- A sheet of the rotor core in a 10-pole servo motor. The core carries the magnets, their flux and the torque: 28.7 N m peak, 3000 rpm at most.
- Shaft: 34.05 mm seat with a groove 6 mm wide, its floor 14 mm from the axis. Datum: axis, groove at 90°.
- Magnets: two rows of ten, 21 mm wide, with backs curved to radius 37.2 mm. The front row's middles stand at 1.5° and every 36° from there, the rear row's at -1.5° and every 36°. They are bonded on and need a stop sideways.
- Core: 69 mm long, in two halves. Each half must hold together before it goes on the shaft. Where the halves meet, each ends in a pierced end sheet, a part of its own, which takes in the last 0.3 mm pegs so that the halves lie flat together.
- The axis wants inertia: at least 13 kg cm2 from this core.
- One sheet for both halves, if possible; 4.1 million a year.

The two rows mirror each other about the groove. So one sheet serves both, if everything on it is drawn for the front row and the rear half is turned over. It is 0.5 mm M400-50A from a progressive die.

The bore is 34 mm, a 0.05 mm press on the shaft. A tab, 5.9 mm wide and 2.5 mm high, enters the groove and fixes the angle. If the press ever slipped, the tabs would bear 28.7 / 0.0158 = 1820 N on 2.5 x 69 mm, about 11 MPa.

The rim is 74.4 mm across to fit the magnets' backs. Neighbouring magnets leave about 2 mm between them there, so a nib 1.8 mm wide and 0.8 mm high stands in each gap.

I leave out lightening holes: the full ring weighs about 1.8 kg and gives 15 kg cm2.

Five half-sheared pegs at radius 28 mm, 2 mm across, lock the sheets into packs.

The part in build123d (millimetres):

```python
"""Rotor lamination."""

import math
from build123d import *

SHEET = 0.5
PEG_D, PEG_H, PEG_PRESS = 2, 0.3, 0.02
PEG_SLOTS, PEG_ROOM = 3, 2.5  # radial slots of this length centre an end sheet and grip their pegs; the other pegs stand free in holes of this size
POLES, SKEW = 10, 3
CORE_D, CORE_BORE, TAB_W, TAB_H = 74.4, 34, 5.9, 2.5
NIB_W, NIB_H = 1.8, 0.8
CORE_PEG_AT, CORE_PEGS = 28, 5
ON_BASE = (Align.CENTER, Align.CENTER, Align.MIN)


def polar(radius, angle):
    return radius * math.cos(math.radians(angle)), radius * math.sin(math.radians(angle))


def end_openings(pegs):
    """An end sheet's slots as (place, angle), spread as evenly as the pegs allow, and the places of its clearance holes."""
    gripped = [pegs[round(k * len(pegs) / PEG_SLOTS)] for k in range(PEG_SLOTS)]
    return [((x, y), math.degrees(math.atan2(y, x))) for x, y in gripped], [peg for peg in pegs if peg not in gripped]


CORE_PEG_PLACES = [polar(CORE_PEG_AT, 360 / CORE_PEGS * k + SKEW / 2) for k in range(CORE_PEGS)]


def rotor_outline():
    """The core's rim, with a nib between each two magnets; one nib stands half the skew off the tab."""
    with BuildSketch() as outline:
        Circle(CORE_D / 2)
        with PolarLocations(CORE_D / 2, POLES, 180 / POLES + SKEW / 2):
            RectangleRounded(2 * NIB_H, NIB_W, 0.3)
    return outline.sketch


def rotor_bore():
    with BuildSketch() as bore:
        Circle(CORE_BORE / 2)
        with Locations((0, CORE_BORE / 2)):
            RectangleRounded(TAB_W, 2 * TAB_H, 0.4, mode=Mode.SUBTRACT)
    return bore.sketch


end = False
outline = rotor_outline()
bore = rotor_bore()
pegs = CORE_PEG_PLACES
end = end

with BuildPart() as lamination:
    extrude(outline, SHEET, dir=(0, 0, 1))
    extrude(bore, SHEET, dir=(0, 0, 1), mode=Mode.SUBTRACT)
    if end:
        slots, holes = end_openings(pegs)
        with BuildSketch():
            with Locations([Pos(*peg) * Rot(0, 0, angle) for peg, angle in slots]):
                SlotOverall(PEG_ROOM, PEG_D)
            with Locations(holes):
                Circle(PEG_ROOM / 2)
        extrude(amount=SHEET, mode=Mode.SUBTRACT)
    else:
        with Locations(pegs):
            Cylinder(PEG_D / 2, PEG_H, align=ON_BASE, mode=Mode.SUBTRACT)
        with Locations([(x, y, SHEET) for x, y in pegs]):
            Cylinder((PEG_D + PEG_PRESS) / 2, PEG_H, align=ON_BASE)

result = lamination.part
```
